- Job: cover the rear of a robot's hip roll drive, with its plug and cable. Indoor use, with knocks in falls.
- The drive is 96 mm across. Datum: its axis and flat back; angles from its plug.
- The plug, 18 x 10 mm, stands 20.6 mm behind the back, centred 27 mm off the axis.
- A cable trunk of 8.7 x 5.2 mm crosses the rim opposite the plug, within 16 mm of the back.
- Fixing points: M3 threads on a 90.5 mm circle at 22.5°, 112.5°, 247.5° and 337.5°, under a 2 mm drive cover.
- On the same circle, at 67.5°, 157.5°, 202.5° and 292.5°, screw heads 5.7 mm across stand 1.65 mm proud.
- The thigh's cover turns round the drive in a 98 mm bore, which reaches about 4 mm behind the back.
- 60 a year, one shape for left and right.

Sixty light caps a year don't repay a mould, so this is a sintered PA12 cup, painted.

The plug sets the depth. At 24 mm high with a 2 mm end wall, the cup has 22 mm inside, 1.4 mm more than the plug. Outside it keeps the drive's 96 mm. Its first 6 mm are necked to 93 mm, which leaves 2.5 mm to the thigh's bore. The heads of the fixing screws stand out past the neck, to 96.2 mm across, and leave 0.9 mm there, about as much as the drive itself.

The fixing screws lie right under the wall, so each sits in a notch that opens through the rim. An 11 mm post behind the notch keeps the cup closed, and the head bears on a 3 mm floor. Post and wall meet beside the notch in a web of 1.8 mm. With a 9 mm post it would be only 0.6 mm, too thin to sinter soundly or to take a knock. The other four heads get pockets 7 mm wide and 2.2 mm deep, so that the rim lies flat on the drive.

The cable's notch is 11 mm wide and 16.5 mm high. All features mirror about the line through plug and cable, so one shape fits both hips.

The model, in FreeCAD:

```python
"""Hip cap. The drive's back lies on z = 0, the cap under it, the plug toward +y."""

import math
import FreeCAD as App
import Part
from FreeCAD import Vector

WALL = 2
CLEAR = {2: 2.2, 2.5: 2.9, 3: 3.4, 4: 4.5, 5: 5.5}
POST_D = 11  # leaves a web of 1.8 beside each notch
WELL_D = 6.4
EIGHT = tuple(22.5 + 45 * k for k in range(8))

# the leg drive
D = 96
MOTOR_D = 85
REAR_CIRCLE = (D + MOTOR_D) / 2
COVER_ANGLES = (67.5, 157.5, 202.5, 292.5)
CAP_ANGLES = [a for a in EIGHT if a not in COVER_ANGLES]


def on_circle(d, angles):
    """Spots on a drive's bolt circle, counted from its plug."""
    return [Vector(d / 2 * math.cos(math.radians(a + 90)), d / 2 * math.sin(math.radians(a + 90)), 0) for a in angles]


def discs(d, spots, a, b):
    return [Part.makeCylinder(d / 2, b - a, spot + Vector(0, 0, a)) for spot in spots]


def slot(width, a, b, z0, z1):
    r = width / 2
    a, b = a + Vector(0, 0, z0), b + Vector(0, 0, z0)
    on = (b - a).normalize()
    side = Vector(-on.y, on.x, 0) * r
    wire = Part.Wire([
        Part.Arc(a + side, a - on * r, a - side).toShape(),
        Part.LineSegment(a - side, b - side).toShape(),
        Part.Arc(b - side, b + on * r, b + side).toShape(),
        Part.LineSegment(b + side, a + side).toShape(),
    ])
    return Part.Face(wire).extrude(Vector(0, 0, z1 - z0))


def cup(high, edge, neck):
    outer, inner = D / 2, (D - 7) / 2
    floor, r = WALL - high, edge - 1
    c = math.sqrt(0.5)
    rim = Part.makePolygon([
        Vector(inner, 0, floor + r),
        Vector(inner, 0, 0),
        Vector((D - 3) / 2, 0, 0),
        Vector((D - 3) / 2, 0, -neck),
        Vector(outer, 0, -neck),
        Vector(outer, 0, edge - high),
    ])
    outer_edge = Part.Arc(
        Vector(outer, 0, edge - high),
        Vector(outer - edge + edge * c, 0, edge - high - edge * c),
        Vector(outer - edge, 0, -high),
    ).toShape()
    end_wall = Part.makePolygon([
        Vector(outer - edge, 0, -high),
        Vector(0, 0, -high),
        Vector(0, 0, floor),
        Vector(inner - r, 0, floor),
    ])
    inner_edge = Part.Arc(
        Vector(inner - r, 0, floor),
        Vector(inner - r + r * c, 0, floor + r - r * c),
        Vector(inner, 0, floor + r),
    ).toShape()
    wire = Part.Wire(rim.Edges + [outer_edge] + end_wall.Edges + [inner_edge])
    return Part.Face(wire).revolve(Vector(0, 0, 0), Vector(0, 0, 1), 360)


def drum_cap(high, edge, neck):
    """A cup on the back of a leg drive, with its screws in notches of the rim."""
    spots = on_circle(REAR_CIRCLE, CAP_ANGLES)
    cap = cup(high, edge, neck)
    posts = discs(POST_D, on_circle(REAR_CIRCLE - 7, CAP_ANGLES), 1.5 - high, 0)  # from within the end wall, clear of its rounded edge
    cap = cap.fuse(posts).removeSplitter()
    cap = cap.cut([slot(WELL_D, a, b, -high, -3) for a, b in zip(spots, on_circle(D + 10, CAP_ANGLES))])
    cap = cap.fuse(discs(5.4, spots, -3, 0)).removeSplitter()
    cap = cap.cut(discs(CLEAR[3], spots, -3, 0))
    return cap.cut(discs(7, on_circle(REAR_CIRCLE, COVER_ANGLES), -2.2, 0))


part = drum_cap(24, 3, 6)
part = part.cut(Part.makeBox(11, 20, 16.5, Vector(-5.5, -60, -16.5)))  # cables

result = part.removeSplitter()
Part.show(result)
```
